On the tilt spindle of a two-axis rotary table, the inner ring of a 130 x 190 x 25 crossed-roller bearing must be held against its shoulder. The ring's free face is the datum: the spindle's 130 mm seat ends 0.3 mm short of it, a 78 mm shank runs on from there, and eight M6 threads lie in the step between them on a 108 mm circle. The housing around this place is bored to 172 mm and stands still, the bearing's outer ring, which begins at 160 mm diameter, must not be touched, and cuts push up to 2.1 kN along the axis; 150 are needed a year, for a greased, closed space.

The ring has to be clamped, so the part must bear on it before it meets the spindle. The 0.3 mm step does that: a flat face bridges it, and the screws' whole pull goes into the bearing, as long as the washer does not bend far enough to close the step.

A plain washer shape is enough, turned from C45 tube with the bearing face first, so that this face is flat and square. The outside is 148 mm, which covers the inner ring from 65 to 74 mm radius and leaves 12 mm to the housing. The bore is 78.2 mm and slides over the shank with 0.1 mm all round, since nothing needs centring here.

It is 10 mm thick because the screws pull at 54 mm radius and the ring pushes back beyond 65, which bends the washer. The screws are set to 6 N m, with thread-locking compound. Each then pulls about 5 kN, 40 in all against the cut's 2.1. With the ring bearing at 66 mm, behind its chamfer, the washer tilts by 12 x 40,000 x 12 / (2 pi x 210,000 x 10^3 x ln(74/39.1)) = 0.0068 rad, which lifts the edge of its bore by 0.18 mm and leaves the step open. The 17 N m usual for an M6 of class 12.9 would pull about 14 kN a screw and lift that edge by 0.5 mm if it were free: it would land on the spindle, and part of the pull would miss the ring. Eight plain 6.6 mm holes take the screws; there is room for their heads on the back, so counterbores would only thin the section.

CAD program (CadQuery, mm):

```python
"""Inner retainer. The ring's free face, the brief's datum, lies at z = 210; the washer reaches from there down to z = 200, where the screws' heads bear."""

import cadquery as cq

CLEARANCE = {3: 3.4, 4: 4.5, 5: 5.5, 6: 6.6, 8: 9, 10: 11, 12: 13.5, 16: 17.5}
LEAD = 0.5  # lead-in chamfer

SHANK_R = 39
TILT_Z0 = 210
INNER_RETAINER_R = 74
INNER_RETAINER_T = 10

retainer = (
    cq.Workplane("XY", origin=(0, 0, TILT_Z0))
    .circle(INNER_RETAINER_R)
    .circle(SHANK_R + 0.1)
    .extrude(-INNER_RETAINER_T)
    .edges("%CIRCLE")
    .chamfer(LEAD)
    .faces(">Z")
    .workplane(origin=(0, 0, TILT_Z0))
    .polarArray(54, 0, 360, 8)
    .hole(CLEARANCE[6])
)

result = retainer
```
